- Holds a glass code disc on the rear end of a steel motor shaft. The disc must run true, keep its angle and stay tight near 100 °C, up to 3,000 r/min.
- Datum: a plane across the shaft, 1 mm behind the step where its tapered end begins.
- Shaft end: taper 1:10, 11.9 mm in diameter at the datum, ending 18 mm behind it, with an M4 thread in its centre.
- A 2 mm pin stands out of the taper 2.5 mm behind the datum, up to 8.5 mm from the axis. It could work loose when spinning.
- Disc: 40 mm outside, 14 mm bore, 1 mm thick, with its front face 22.8 mm behind the datum. It is shifted under a microscope until the track is true, then glued.
- A fixed ring of 45 mm bore surrounds the part.
- 3,000 a year.

A plain bore would need clearance, and the disc would run out by it. The boss therefore has the shaft's own 1:10 taper, and an M4 screw through its end draws it on. The bore goes 1 mm deeper than the shaft, so the taper seats before the end does.

Aluminium would grow off the steel taper when hot. Stainless 430 grows no more than the shaft and needs no coating. Taper and body are turned in one chucking.

The slot for the pin is 2.1 wide and 4 deep from the mouth. It stops at a radius of 9.5 inside a body of 22 mm diameter, so a wall remains outside and a loose pin can't fly out.

The disc lies against a 26 mm flange, 3 thick, which gives the glue its area. The nose through it is 13.9, so the disc can be shifted by 0.05 each way before bonding.

The model, in CadQuery:

```python
"""Encoder boss. Carries the code disc; z = 0 is its mouth, on the datum, and the disc's end is toward -z. Sizes that end in _X are places along the shaft from the motor's mounting face, with the datum at BOSS_X. The screw draws it onto the shaft's taper, and its slot takes the shaft's pin and shuts it in.
It is of ferritic steel, which grows no more than the shaft, so the taper grips when hot."""

import cadquery as cq

LEAD_IN = 0.5
PIN_PLAY = 0.1  # of the pin in its slot, on the width
CLEARANCE = {3: 3.4, 4: 4.5, 5: 5.5, 8: 9}
STUB_X = -183
STUB_D = 12
STUB_L = 19
STUB_TAPER = 1 / 10
PIN_D = 2
DISC_BORE = 14
DISC_X = -206.8
DISC_TRIM = 0.1  # room on the nose, in which the disc is shifted until its track runs true within 0.003, and then bonded
BOSS_BODY_D = 22
BOSS_FLANGE_D = 26
BOSS_FLANGE_T = 3
BOSS_NOSE_L = 2
BOSS_X = -184
BOSS_SLOT_L = 4
BOSS_SLOT_R = 9.5


def stub_r(x):
    """The radius of the encoder's taper at x."""
    return (STUB_D - (STUB_X - x) * STUB_TAPER) / 2


BOSS_SEAT_Z = DISC_X - BOSS_X
BOSS_END_Z = BOSS_SEAT_Z - BOSS_NOSE_L
BOSS_BORE_Z = STUB_X - STUB_L - 1 - BOSS_X
BOSS_BORE = [(stub_r(BOSS_X + z), z) for z in (-LEAD_IN, BOSS_BORE_Z)]

body, flange, nose, c = BOSS_BODY_D / 2, BOSS_FLANGE_D / 2, (DISC_BORE - DISC_TRIM) / 2, 0.3
slot = (
    cq.Workplane("XY")
    .center(BOSS_SLOT_R / 2, 0)
    .slot2D(BOSS_SLOT_R, PIN_D + PIN_PLAY)
    .extrude(-BOSS_SLOT_L)
)
boss = (
    cq.Workplane("XZ")
    .polyline([
        (BOSS_BORE[0][0] + LEAD_IN, 0),
        (body - c, 0),
        (body, -c),
        (body, BOSS_SEAT_Z + BOSS_FLANGE_T),
        (flange, BOSS_SEAT_Z + BOSS_FLANGE_T),
        (flange, BOSS_SEAT_Z),
        (nose, BOSS_SEAT_Z),
        (nose, BOSS_END_Z + c),
        (nose - c, BOSS_END_Z),
        (CLEARANCE[4] / 2, BOSS_END_Z),
        (CLEARANCE[4] / 2, BOSS_BORE_Z),
        *BOSS_BORE[::-1],
    ])
    .close()
    .revolve(360, (0, 0, 0), (0, 1, 0))
    .cut(slot)
)

result = boss
```
